Our toy dart launcher has five spring-driven strikers round a turning cam. This part backs the springs, holds the strikers' guide posts and keeps the strikers straight. Quantity: 60,000 a year.

Datum: the cam's axis; z 0 is 1 mm below the tips of the muzzle's four screw bosses, positive away from the muzzle.

- Bosses: 13.4 from the axis at 36, 108, 252 and 324 degrees; 4.2 mm across at their tips, which end at z 1. Screws 2.3 x 8.
- Posts: five, 2 mm, knurled at the top, 11 from the axis, every 72 degrees from 0, reaching up to z 23.6.
- Springs: 4.2 mm inside and 5.2 outside, round the posts, upper ends at z 22.8. Together they push up to 23 N.
- Strikers: 6 mm rounds that slide on the posts, with inward fins, 1.8 mm thick at the foot and 1.6 at the top, 6 from the axis. Drawn back, the fins span z -2.5 to 7.5.
- Cam: hub 8.6 mm at z -3, 8.0 at z 25; its ramp turns below z -3.5. A wheel turns above z 24.9.
- Switch: face 14 from the axis at 180 degrees, z 21.5 to 26.5.
- Muzzle wall: 18 from the axis.

Five posts, five springs and five fins must line up with one cam, so a single injection moulding in ABS holds them all.

A 1.8 mm plate backs the springs. Under it, 4 mm spigots centre them, and blind holes 4.8 mm deep tighten on the posts' knurls. Four hollow legs stand on the muzzle's bosses. They surround the springs' centre, so the 23 N is shared at under 6 N a screw on average. A fifth leg at 180 degrees would hit the switch, and the plate is cut in there as well.

A sleeve runs down the middle to z -3, 0.5 mm above the ramp. Its bore widens downward as the cam's hub does, so the running gap stays about 0.14 mm a side and the sleeve steadies the cam.

Pairs of ribs on the sleeve guide the fins. Their slots widen downward for draft and leave about 0.1 mm a side when a striker is drawn.

CAD program (CadQuery, mm):

```python
"""Striker block. The brief's z 0, at the legs' feet, is z -88 here; up is the same."""

import math
import cadquery as cq


def polar(r, angle):
    return r * math.cos(math.radians(angle)), r * math.sin(math.radians(angle))


WALL = 2
PIN_DRAFT = 0.6  # on ribs, bosses and windows
CLEAR_D = 2.5
WELL_D = 4.8
BOSS_D, WELL_BOSS_D = 4.2, 7.2
SPIGOT, SCREW_SEAT = 1.0, 2.6  # a boss enters its mate; the screw head bears this far from the seam
GEAR_PIN_D = 2
BARRELS = 5
BARREL_R = 11
MUZZLE_Z = -103.5
POST_SEAT = 0.8
STRIKER_NOSE = 2
STRIKER_STROKE = 7
BUFFER_T = 2
FIN_R = 6
FIN_TOOTH = 1
BLOCK_Z, BLOCK_T, BLOCK_FOOT = -63.4, 1.8, -88
BLOCK_ROOT_R, GUIDE_ROOT_R = 0.4, 0.5  # on its plate and beside its ribs: all that the springs and the fins leave room for
BLOCK_POSTS = [polar(13.4, angle) for angle in (36, 108, 252, 324)]  # between the barrels, all round the springs' centre
RAMP_R = (5.7, 7.7)
CAM_HUB_D = 8.4


def rod(d, a, b, draft, places=((0, 0),)):
    """Rounds along z from a to b: d across at a, narrowing by the draft."""
    length = abs(b - a)
    cone = cq.Solid.makeCone(d / 2, d / 2 - length * math.tan(math.radians(draft)), length)
    cone = cone.moved(cq.Plane((0, 0, a), (0.6, 0.8, 0), (0, 0, b - a)).location)
    return cq.Workplane("XY").pushPoints(list(places)).eachpoint(lambda loc: cone.moved(loc))


def hull(circles, z):
    """A belt drawn at height z round circles (u, v, radius), given anticlockwise."""
    sides = []
    for (u0, v0, r0), (u1, v1, r1) in zip(circles, circles[1:] + circles[:1]):
        sides.append(math.atan2(v1 - v0, u1 - u0) - math.acos((r0 - r1) / math.hypot(u1 - u0, v1 - v0)))
    belt = cq.Workplane("XY", origin=(0, 0, z))
    for k, (u, v, r) in enumerate(circles):
        half_turn = (sides[k] - sides[k - 1]) % math.tau / 2
        start, middle, end = [
            (u + r * math.cos(sides[k] - turn), v + r * math.sin(sides[k] - turn)) for turn in (2 * half_turn, half_turn, 0)
        ]
        belt = belt.lineTo(*start) if k else belt.moveTo(*start)
        belt = belt.threePointArc(middle, end)
    return belt.close().val()


BARREL_PLACES = [polar(BARREL_R, 360 * k / BARRELS) for k in range(BARRELS)]
MUZZLE_FLOOR = MUZZLE_Z + WALL
STRIKER_REST, SPRING_SEAT = MUZZLE_FLOOR + BUFFER_T + STRIKER_NOSE, BLOCK_Z - BLOCK_T
RAMP_TOP = STRIKER_REST - FIN_TOOTH + STRIKER_STROKE

# It holds the darts' posts, seats the springs, and guides the strikers' fins just above the ramp
sleeve = SPRING_SEAT - RAMP_TOP - 0.5
guide_foot = SPRING_SEAT - sleeve

# a rib either side of each fin
rib_x0, rib_x1, rib_t = 4.2, RAMP_R[1] - 0.1, 1.7
narrowing = 2 * sleeve * math.tan(math.radians(PIN_DRAFT))
ribs = []
for y in (0.75 + rib_t / 2, -0.75 - rib_t / 2):
    rib = (
        cq.Workplane("XY", origin=((rib_x0 + rib_x1) / 2, y, SPRING_SEAT))
        .rect(rib_x1 - rib_x0, rib_t)
        .workplane(offset=-sleeve)
        .rect(rib_x1 - rib_x0 - narrowing, rib_t - narrowing)
        .loft(ruled=True)
    )
    ribs += [rib.rotate((0, 0, 0), (0, 0, 1), 360 * k / BARRELS).val() for k in range(BARRELS)]

guide = rod(2 * FIN_R - 0.6, SPRING_SEAT, guide_foot, PIN_DRAFT).union(cq.Workplane("XY").newObject(ribs))
guide = (
    guide.edges()
    .filter(lambda e: e.Length() > sleeve / 2 and math.hypot(e.Center().x, e.Center().y) < FIN_R)
    .fillet(GUIDE_ROOT_R)
)

# the plate, with the guide and the legs standing on it
posts, springs = [(*p, 4.4) for p in BLOCK_POSTS], [(*p, 3.2) for p in BARREL_PLACES[2:4]]
circles = [*posts[:2], *springs, *posts[2:]]
inset = BLOCK_T * math.tan(math.radians(2))
plate = cq.Solid.makeLoft(
    [hull(circles, BLOCK_Z), hull([(u, v, r - inset) for u, v, r in circles], SPRING_SEAT)], True
)
block = (
    cq.Workplane(obj=plate)
    .union(guide)
    .union(rod(WELL_BOSS_D + 0.6, SPRING_SEAT, BLOCK_FOOT, PIN_DRAFT, BLOCK_POSTS))
)
underside = block.faces("|Z").faces(">Z[-2]").val()
roots = [edge for wire in underside.innerWires() for edge in wire.Edges()]
block = block.newObject(roots).fillet(BLOCK_ROOT_R)

block = block.union(rod(4, SPRING_SEAT, SPRING_SEAT - 4, 2, BARREL_PLACES))
block = block.cut(rod(CAM_HUB_D - 0.1, BLOCK_Z, guide_foot, -PIN_DRAFT))

# screw wells from above, sockets for the mating bosses from below
socket = (
    cq.Workplane("XZ")
    .polyline(
        [
            (0, BLOCK_FOOT - 0.05),
            (BOSS_D / 2 + 0.4, BLOCK_FOOT - 0.05),
            (BOSS_D / 2 + 0.08, BLOCK_FOOT + 0.3),
            (BOSS_D / 2 + 0.07, BLOCK_FOOT + SPIGOT),
            (CLEAR_D / 2, BLOCK_FOOT + SPIGOT),
            (CLEAR_D / 2 - 0.03, BLOCK_FOOT + SCREW_SEAT + 0.5),
            (0, BLOCK_FOOT + SCREW_SEAT + 0.5),
        ]
    )
    .close()
    .revolve(360, (0, 0, 0), (0, 1, 0))
)
block = block.cut(rod(WELL_D, BLOCK_FOOT + SCREW_SEAT, BLOCK_Z, -PIN_DRAFT, BLOCK_POSTS))
for x, y in BLOCK_POSTS:
    block = block.cut(socket.translate((x, y, 0)))

# blind seats that tighten on the posts' knurls
block = block.cut(rod(GEAR_PIN_D + 0.02, SPRING_SEAT - 4, SPRING_SEAT + POST_SEAT, PIN_DRAFT, BARREL_PLACES))

result = block
```
